A learner's Arduino Uno, two signal lamps and up to 0.3 kg of added modules ride on the uppermost deck of a small tracked robot. Taking the robot's centre as datum, x across and y towards the rear, the deck is screwed to four posts at (±43.5, −22) and (±43.5, 69). The Uno's usable M3 holes fall at (−24.15, 36), (−19.05, −16.1) and (8.95, −16.1). Each lamp is a 5 mm LED at (±40, 21), pushed up from below under a cap with M3 screws 13 mm before and behind it, and one or two 1.3 mm leads come down to it from the Uno. The motor driver's hot heat sink ends 1.4 mm under the deck's level and occupies y −42 to −27; it needs open air above. The deck must come off to reach the cells. 150 are made a year.

The heat sink decides the front edge. The deck starts at y = −28.5, so it covers only the last 1.5 mm of the sink and still leaves 4 mm of material between the forward post holes and the rounded corners. It ends at y = 76.5, which makes a plate of 102 × 105 mm with 10 mm corners.

I cut it from 3 mm acrylic by laser. A payload of 3 N in the middle of the 91 mm between posts gives 68 N mm. Across the LED holes 91.6 mm of width remains, so the stress is 0.5 MPa.

All M3 and post screws pass through 3.4 mm holes, and four screws free the deck. Each LED has a 5.2 mm hole, in which its flange stops it from below; the hole is loose, so glue keeps the LED from dropping out. A 6 mm hole at (±32, −8) takes each lamp's leads down beside the Uno, clear of the cap.

The model, in CadQuery:

```python
"""Top deck."""

import cadquery as cq

SHEET = 3
DECK_W = 102
TOP_L, TOP_Y, TOP_R = 105, 24, 10
HIGH_POST_X, HIGH_POST_YS = 43.5, (-22, 69)
CLEAR_D = 3.4
LEAD_HOLE_AT, LEAD_HOLE = (32, -8), 6  # for each beacon's leads
LED_HOLE = 5.2
UNO_W = 53.3
UNO_Y = 50  # its socket edge
UNO_HOLES = [(14, 2.5), (66.1, 7.6), (66.1, 35.6)]  # Uno R3 holes; the fourth lies too near a header for a screw
BEACON_X, BEACON_Y = 40, 21
BEACON_SCREWS = 26
HIGH_POSTS = [(side * HIGH_POST_X, y) for side in (-1, 1) for y in HIGH_POST_YS]
BEACONS = [(side * BEACON_X, BEACON_Y) for side in (-1, 1)]
BEACON_HOLES = [(x, y + way * BEACON_SCREWS / 2) for x, y in BEACONS for way in (-1, 1)]
LEAD_HOLES = [(side * LEAD_HOLE_AT[0], LEAD_HOLE_AT[1]) for side in (-1, 1)]
UNO_SCREWS = [(y - UNO_W / 2, UNO_Y - x) for x, y in UNO_HOLES]

result = (
    cq.Workplane("XY")
    .moveTo(0, TOP_Y)
    .rect(DECK_W, TOP_L)
    .extrude(SHEET)
    .edges("|Z")
    .fillet(TOP_R)
    .faces(">Z")
    .workplane(origin=(0, 0, SHEET))
    .pushPoints(HIGH_POSTS + UNO_SCREWS + BEACON_HOLES)
    .hole(CLEAR_D)
    .pushPoints(BEACONS)
    .hole(LED_HOLE)
    .pushPoints(LEAD_HOLES)
    .hole(LEAD_HOLE)
)
```
